The electromagnet of a motor brake needs a carrier for its winding: 4,500 turns of 0.14 mm enamelled wire, covered with two laps of tape. It sits on the floor of a ring-shaped groove in an iron body, 53 mm inside, 75 mm outside and 23 mm deep, and is then cast in resin that must also flow round it. Both wire ends leave through the floor at (−13, 28) mm from the axis, as leads 1 mm thick and 1.6 mm apart. The coil gets 360 V for 0.15 s at each release and then 180 V, at 32 W, and may reach 125 °C. The yearly number is 5,000.

Wire space is scarce in the groove, so the walls must be thin and still insulate the coil from the iron. Glass-filled, flame-retardant PBT moulds at 1 to 1.4 mm and stands 125 °C.

The bore is 53.4 mm at its narrow end, 0.2 mm a side over the groove's inner wall. The flanges are 73 mm across, which leaves 1 mm all round for resin. At 21 mm long, the spool stops 2 mm below the pole face, and resin covers it.

Wound to 72 mm diameter, the room is 8 mm deep and about 18.6 mm wide: 149 mm² / 4,500 = 0.033 mm² a turn, enough for enamelled 0.14 mm wire laid without perfect order.

Two slides form this room, so the flanges taper from 1.4 mm at the root to 1 mm at the rim. The bore is drafted for its core. A 3 mm hole in the rear flange is wide enough for both leads, but by the hole alone the winding's outer end could not leave: the hole ends 32.4 mm from the axis and the winding 36 mm, so 3.6 mm of wound wire lies between, and the flange stands flat on the floor. So a slot 1.5 mm wide runs from the hole out to the rim, for the outer end's lead. The flange is 1 to 1.2 mm thick there, which just takes the 1 mm lead; a strip of the tape, laid over the slot's inner side before winding, keeps the turns off that lead and off the iron.

The model, in CadQuery:

```python
"""Brake spool. z runs from its front end, near the pole face, to its rear flange, which stands on the groove's floor."""

import cadquery as cq

GROOVE_ID = 53
SPOOL_WALL = 1.1
SPOOL_PLAY = 0.2
SPOOL_L = 21
SPOOL_OD = 73
SPOOL_HOLE = 3
SPOOL_SLOT = 1.5  # for the outer end's lead
LEAD_HOLE_AT = (-13, 28)

SPOOL_ID = GROOVE_ID + 2 * SPOOL_PLAY


def spool_channel():
    """The section of the winding's room, with draft on both flanges."""
    inner, outer = SPOOL_ID / 2 + SPOOL_WALL + 0.2, SPOOL_OD / 2
    corners = [
        (inner, SPOOL_WALL + 0.3),
        (outer, SPOOL_WALL - 0.1),
        (outer, SPOOL_L - SPOOL_WALL + 0.1),
        (inner, SPOOL_L - SPOOL_WALL - 0.3),
    ]
    return cq.Sketch().polygon([*corners, corners[0]]).vertices("<X").fillet(0.5).reset()


r = SPOOL_ID / 2
channel = cq.Workplane("XZ").placeSketch(spool_channel()).revolve(360, (0, 0, 0), (0, 1, 0))
spool = (
    cq.Workplane("XZ")
    .polyline([(r + 0.2, 0), (SPOOL_OD / 2, 0), (SPOOL_OD / 2, SPOOL_L), (r, SPOOL_L)])
    .close()
    .revolve(360, (0, 0, 0), (0, 1, 0))
    .cut(channel)
)

lead_hole = (
    cq.Workplane("XY", origin=(*LEAD_HOLE_AT, SPOOL_L - 2 * SPOOL_WALL))
    .circle(SPOOL_HOLE / 2)
    .extrude(2 * SPOOL_WALL)
)
# The slot runs from the hole straight out through the rim
slot = cq.Workplane(
    cq.Plane(origin=(*LEAD_HOLE_AT, SPOOL_L - 2 * SPOOL_WALL), xDir=(*LEAD_HOLE_AT, 0), normal=(0, 0, 1))
).box(SPOOL_OD / 2, SPOOL_SLOT, 2 * SPOOL_WALL, centered=(False, True, False))

result = spool.cut(lead_hole).cut(slot)
```
